We need the floor of a folding quadcopter's body. Measure from its centre, x right and y forward.

Four arm hinges stand on top, on the 45 degree diagonals. Each has screw holes for M3-size screws 80 and 91 mm out, 11 mm to either side, and two pegs 2.2 mm across and 1.2 mm long, 85.5 mm out and 13.75 mm to either side. Below, tray posts take M3 at (±36, ±49), and the legs take M3 at (±46, ±24) and (±66, ±24). A mast can be screwed on with M3 at (0, ±69). The tray pulls with 27 N in a landing.

The plate also stops each folded arm. The arm's pivot is 101 mm out and 4.5 mm above the plate's top. Its heel, 12 mm wide, comes to rest 98.5 mm out, between ears 15 mm apart. A careless hand brings 8.4 N m about that pivot. Keep it light and cheap: 2,000 a year, used outdoors.

Everything that meets this part is a flat face or a hole, so it is a flat plate, routed from 1.5 mm glass-epoxy laminate with no tooling. Glass-epoxy costs less than carbon laminate and stands damp.

To stop the arms, a tongue 14 mm wide runs out at each corner to 98.5 mm, with 0.5 mm to spare beside each ear. Its edge is only 5.25 mm below the pivot, so 8.4 N m becomes 1,600 N. Over 12 x 1.5 mm that is 89 MPa. Phenolic laminate would be cheaper, but I allow only 50 MPa on its edge, so the stop would be good for little over half that hand. Glass-epoxy bears about 240 MPa there, 2.7 times the load. It makes the plate about a third heavier than phenolic would.

Screw holes are 3.2 mm and peg holes 2.6 mm. Windows at the ends and in the wings, and a ring of slots round a 12 mm centre hole, save mass. The sides stay closed, because legs and tray bolt on there. Four 5 mm holes lie 75.5 mm out on the diagonals.

CAD program (FreeCAD, mm):

```python
"""Centre plate."""

import FreeCAD as App
import Part
from FreeCAD import Vector
from math import cos, radians, sin, tan

ARM_ANGLES = (45, 135, 225, 315)
HINGE_R = 101  # centre to arm hinge
LOCK_R = 75.5  # centre to lock lever's axis
SHEET = 1.5  # glass-epoxy laminate: phenolic is too weak for the edge that stops the folded arm
LOWER_Z = 184.5  # underside of the lower centre plate
CLEAR = {2.5: 2.8, 3: 3.2}
PLATE_END = [(13.5, 91, 10), (27.5, 99.5, 20), (58.5, 81, 20), (62, 72, 5), (81.5, 52.5, 2)]
PLATE_WAIST = [(71, 37, 6), (71, -28, 20)]
END_WINDOW = [(-16, 44, 3), (16, 44, 3), (23.5, 58.5, 1.5), (-23.5, 58.5, 1.5)]
WING_WINDOW = [(13, 68.5, 1.2), (29, 68.5, 4), (40, 78.5, 1.5), (33, 82.5, 2), (13, 71.5, 1.2)]
CENTRE_HOLE_D = 12
RING_R, RING_SLOT, RING_SLOTS = 17.5, (10, 5), 6
MAST_HOLE_Y = 69
CORNER_R = 1.2  # routed windows
POST_X = 36
POST_Y = 49
ROOT_W = 30
ROOT_SIDE_WALL = 2.5
ROOT_SCREW_X, ROOT_SCREW_Y = (-21, -10), 11
TONGUE_X, TONGUE_W, TONGUE_CORNER = -2.5, 14, 0.5  # the lower plate reaches out between the ears: its edge stops the folded arm
PEG_D = 2.2
PEG_PLAY = 0.4
LEVER_BORE = 5
LEG_LEAN = 24
SKID_X = 130
FOAM_D = 19
LEG_SCREW_X, LEG_SCREW_Y = (46, 66), 24
SKID_Z = FOAM_D / 2
LEG_X = SKID_X - (LOWER_Z - SKID_Z) * tan(radians(LEG_LEAN))


def turned(x, y, angle):
    """The point (x, y) turned about the origin."""
    c, s = cos(radians(angle)), sin(radians(angle))
    return x * c - y * s, x * s + y * c


POSTS = [(POST_X, POST_Y), (-POST_X, POST_Y), (-POST_X, -POST_Y), (POST_X, -POST_Y)]
ROOT_SCREWS = [(x, side * ROOT_SCREW_Y) for x in ROOT_SCREW_X for side in (1, -1)]
ROOT_PEGS = [(sum(ROOT_SCREW_X) / 2, side * (ROOT_W - ROOT_SIDE_WALL) / 2) for side in (1, -1)]
TONGUE_FOOT = PLATE_END[3][:2]  # on one side of the arm; the other is its mirror image
TONGUE_TIP = [(*turned(HINGE_R + TONGUE_X, side * TONGUE_W / 2, ARM_ANGLES[0]), TONGUE_CORNER) for side in (1, -1)]
LOWER_END = [*PLATE_END[:3], (*TONGUE_FOOT, CORNER_R), *TONGUE_TIP, (*TONGUE_FOOT[::-1], CORNER_R), PLATE_END[4]]
LEG_SCREWS = [(x - LEG_X, side * LEG_SCREW_Y) for x in LEG_SCREW_X for side in (1, -1)]
PLATE_HOLES = [
    *POSTS,
    *[turned(HINGE_R + x, y, a) for a in ARM_ANGLES for x, y in ROOT_SCREWS],
    (0, MAST_HOLE_Y),
    (0, -MAST_HOLE_Y),
]
LOWER_HOLES = [*PLATE_HOLES, *[turned(LEG_X + x, y, a) for a in (0, 180) for x, y in LEG_SCREWS]]


def rounded(corners):
    """A polygon whose corners (x, y, radius) are filleted."""
    points = [Vector(x, y, 0) for x, y, _ in corners]
    arcs = []
    for i, (_, _, radius) in enumerate(corners):
        corner = points[i]
        back = (points[i - 1] - corner).normalize()
        ahead = (points[(i + 1) % len(points)] - corner).normalize()
        half = back.getAngle(ahead) / 2
        inward = (back + ahead).normalize()
        arcs.append((
            corner + back * (radius / tan(half)),
            corner + inward * (radius / sin(half) - radius),
            corner + ahead * (radius / tan(half)),
        ))
    edges = []
    for i, arc in enumerate(arcs):
        edges.append(Part.Arc(*arc).toShape())
        edges.append(Part.LineSegment(arc[2], arcs[(i + 1) % len(arcs)][0]).toShape())
    return Part.Face(Part.Wire(edges))


def flipped(corners, sx, sy):
    """Corners mirrored about the axes, still in their sense of rotation."""
    return [(sx * x, sy * y, r) for x, y, r in corners][:: sx * sy]


def half_turn(corners):
    """The same outline twice, half a turn apart."""
    return [rounded(corners), rounded(flipped(corners, -1, -1))]


def ring_slot():
    """The slot on the x axis, its length across it."""
    length, width = RING_SLOT
    r, y = width / 2, (length - width) / 2
    inner, outer = RING_R - r, RING_R + r
    return Part.Face(Part.Wire([
        Part.LineSegment(Vector(outer, -y, 0), Vector(outer, y, 0)).toShape(),
        Part.Arc(Vector(outer, y, 0), Vector(RING_R, y + r, 0), Vector(inner, y, 0)).toShape(),
        Part.LineSegment(Vector(inner, y, 0), Vector(inner, -y, 0)).toShape(),
        Part.Arc(Vector(inner, -y, 0), Vector(RING_R, -y - r, 0), Vector(outer, -y, 0)).toShape(),
    ]))


def hole(x, y, diameter):
    """A cylinder through the sheet, to be cut."""
    return Part.makeCylinder(diameter / 2, SHEET + 2, Vector(x, y, -1))


def centre_blank(end, holes):
    """What this plate shares with the body's upper plate."""
    right = [*end, *PLATE_WAIST, *flipped(end, 1, -1)]
    up = Vector(0, 0, SHEET)
    blank = rounded(right + flipped(right, -1, 1)).extrude(up)
    cuts = []
    for window in (END_WINDOW, WING_WINDOW, flipped(WING_WINDOW, -1, 1)):
        cuts += [face.extrude(up) for face in half_turn(window)]
    slot = ring_slot().extrude(up)
    for i in range(RING_SLOTS):
        cuts.append(slot.rotated(Vector(0, 0, 0), Vector(0, 0, 1), i * 360 / RING_SLOTS))
    cuts.append(hole(0, 0, CENTRE_HOLE_D))
    for a in ARM_ANGLES:
        cuts.append(hole(*turned(LOCK_R, 0, a), LEVER_BORE))  # the upper plate seats the posts of the arms' lock levers here; in this plate the holes stay empty
    cuts += [hole(x, y, CLEAR[3]) for x, y in holes]
    return blank.cut(cuts)


# the lower one; it has no windows at its sides, where it carries legs and tray
plate = centre_blank(LOWER_END, LOWER_HOLES)
plate = plate.cut([hole(*turned(HINGE_R + x, y, a), PEG_D + PEG_PLAY) for a in ARM_ANGLES for x, y in ROOT_PEGS])

result = plate
Part.show(result)
```
